A robot's lid must drop back onto its hull in the same place each time. Two pointed pins, 12 mm in diameter, hang from the lid at opposite corners; please design the piece in the hull that receives each one.

The hull's rim is a frame of steel angles whose flat top legs are 30 mm wide and 2 mm thick. Take the inside corner of those legs as the datum: the pin stands 15 mm from each edge. The lid's underside lies 4 mm above the frame, so nothing may rise above the frame's top face. The pins are welded to the lid while it lies in place.

When the arm is caught, the lid tries to turn with 160 Nm. The pins are 960 mm apart, so with the lid's own weight on a ramp, allow 300 N sideways on each. Rain is kept out. Ten a year.

The piece has to hold a pin sideways in the corner of a thin frame. A flat triangle does that: its two straight edges, 47 mm long, are welded to the edges of the angles, and its top lies flush with them.

I cut it by laser from 4 mm mild steel, which welds to the frame. It is thicker than the 2 mm legs and hangs below them, where there is room. At 300 N the pin presses on the hole with 300 / (12 × 4) = 6.25 MPa.

The hole is drilled to 12.3 mm. So little play is enough because the pin is welded with the lid in place, which removes any error in position. About 8 mm of metal remains between the hole and the sloping edge. The two sharp tips are cut back to 3 mm lands.

The model, in build123d:

```python
"""Corner gusset."""

from build123d import *

GUSSET = 50
GUSSET_T = 4
LID_PIN_IN = 15
LID_PIN_D = 12
LID_PIN_PLAY = 0.3
UNDER = (Align.CENTER, Align.CENTER, Align.MAX)


def on(frame, spots, z=0, turn=Rot()):
    return [frame * Pos(x, y, z) * turn for x, y in spots]


def holes(diameter, spots, plane=Plane.XY, depth=None):
    """Holes through the piece, or so deep below the plane."""
    with Locations(*on(plane.location, spots)):
        if depth:
            Cylinder(diameter / 2, depth, align=UNDER, mode=Mode.SUBTRACT)
        else:
            Hole(diameter / 2)


with BuildPart() as gusset:
    with BuildSketch():
        Polygon((0, 0), (GUSSET - 3, 0), (GUSSET - 3, 3), (3, GUSSET - 3), (0, GUSSET - 3), align=None)
    extrude(amount=GUSSET_T)
    holes(LID_PIN_D + LID_PIN_PLAY, [(LID_PIN_IN, LID_PIN_IN)])

result = gusset.part
```
